A ring of twelve fingers carries 1200 A, and 36 kA for 3 s, from a copper arm to a fixed rod in the switchgear cell. Both are 49 mm in diameter. Measure along the axis from the arm's end, positive toward the rod.

- The rod's end comes to +18 mm. It may arrive 3 mm off the axis.
- An insulating sleeve on the arm ends at −36 mm.
- A slotted disc, lying between 0 and +4.5 mm, holds the fingers: 4 mm thick, slots 6.3 mm wide, slot floors at 31 mm radius. It floats 1.5 mm off the axis each way, so that the ring can follow the rod.
- Two garter springs of 7 mm coil diameter and 70 N tension run round the ring at 42.5 mm radius, at −16 and +20 mm.

The fingers slide at each racking and must stay low in resistance for years. A breaker takes 72 of them: 28,800 a year.

At 28,800 a year a blanking tool pays, so the finger is one flat profile in 6 mm copper strip, tumbled and silvered for low contact resistance.

Two rounded lands do the work. The rear one rests on the arm at 24.5 mm radius. The front one, 22 to 28 mm beyond the arm's end, stands at 23.5 mm, so the rod lifts it by 1 mm. Each garter spring presses a finger with 70 × 2π / 12 = 37 N, and the two share out to about 37 N at each land.

The tip opens to 29.5 mm radius; a rod 3 mm off the axis needs 27.5. Two rounded seats in the back keep the springs in place, and a notch, 5 mm wide, hooks over the disc.

The narrowest section, above the notch, is 10.5 x 6 mm. At 100 A it carries 1.6 A/mm². At 3 kA for 3 s it warms by about 40 K.

The model, in build123d:

```python
"""Cluster finger."""

from math import cos, radians
from build123d import *

RIGHT = (1, 0, 0)
REAR = (0, 1, 0)
UP = (0, 0, 1)
PLAY = 0.5  # play of the slotted disc (the cage) in the notch, on each side
ARM_D = 49
FINGER_T = 6
CAGE_T = 4
GARTERS = (-16, 20)
GARTER_R = 42.5
GARTER_D = 7
CAGE_ROOT = 31
FINGER_ENDS = (-32, 38)


def outline(*corners):
    """A polygon; a third number at a corner is its radius."""
    corners = [(*c, 0)[:3] for c in corners]
    if sum(a[0] * b[1] - a[1] * b[0] for a, b in zip(corners, corners[1:] + corners[:1])) < 0:
        corners.reverse()
    with BuildSketch() as sketch:
        Polygon(*[c[:2] for c in corners], align=None)
        for u, v, r in corners:
            if r:
                fillet(sketch.vertices().sort_by_distance((u, v, 0))[0], r)
    return sketch.sketch


ACROSS = {"x": (Plane.YZ, Vector(RIGHT)), "y": (Plane.XZ, Vector(REAR)), "z": (Plane.XY, Vector(UP))}


def pad(axis, sketch, start, end, mode=Mode.ADD):
    plane, way = ACROSS[axis]
    extrude(sketch.moved(Pos(way * min(start, end)) * plane.location), abs(end - start), dir=way, mode=mode)


def finger_corners():
    """Along the back with its two seats for the garter springs, then past the two contact humps and the notch for the cage."""
    r, back, seat = ARM_D / 2, GARTER_R - 1, GARTER_R - GARTER_D / 2 / cos(radians(45))
    seats = [corner for z in GARTERS for corner in ((back, z - back + seat, 2), (seat, z, GARTER_D / 2), (back, z + back - seat, 2))]
    heel, tip = FINGER_ENDS
    return [(back, heel, 3), *seats, (back, tip, 3), (r + 5, tip, 3), (r - 1, 28, 5), (r - 1, 22, 5), (r + 4, 15, 3),
            (r + 4, CAGE_T + PLAY, 1), (CAGE_ROOT, CAGE_T + PLAY, 0.5), (CAGE_ROOT, -PLAY, 0.5), (r + 4, -PLAY, 1), (r + 4, -12, 3), (r, -18, 5), (r, -26, 5), (r + 4, heel, 3)]


with BuildPart() as part:
    pad("y", outline(*finger_corners()), -FINGER_T / 2, FINGER_T / 2)

result = part.part
```
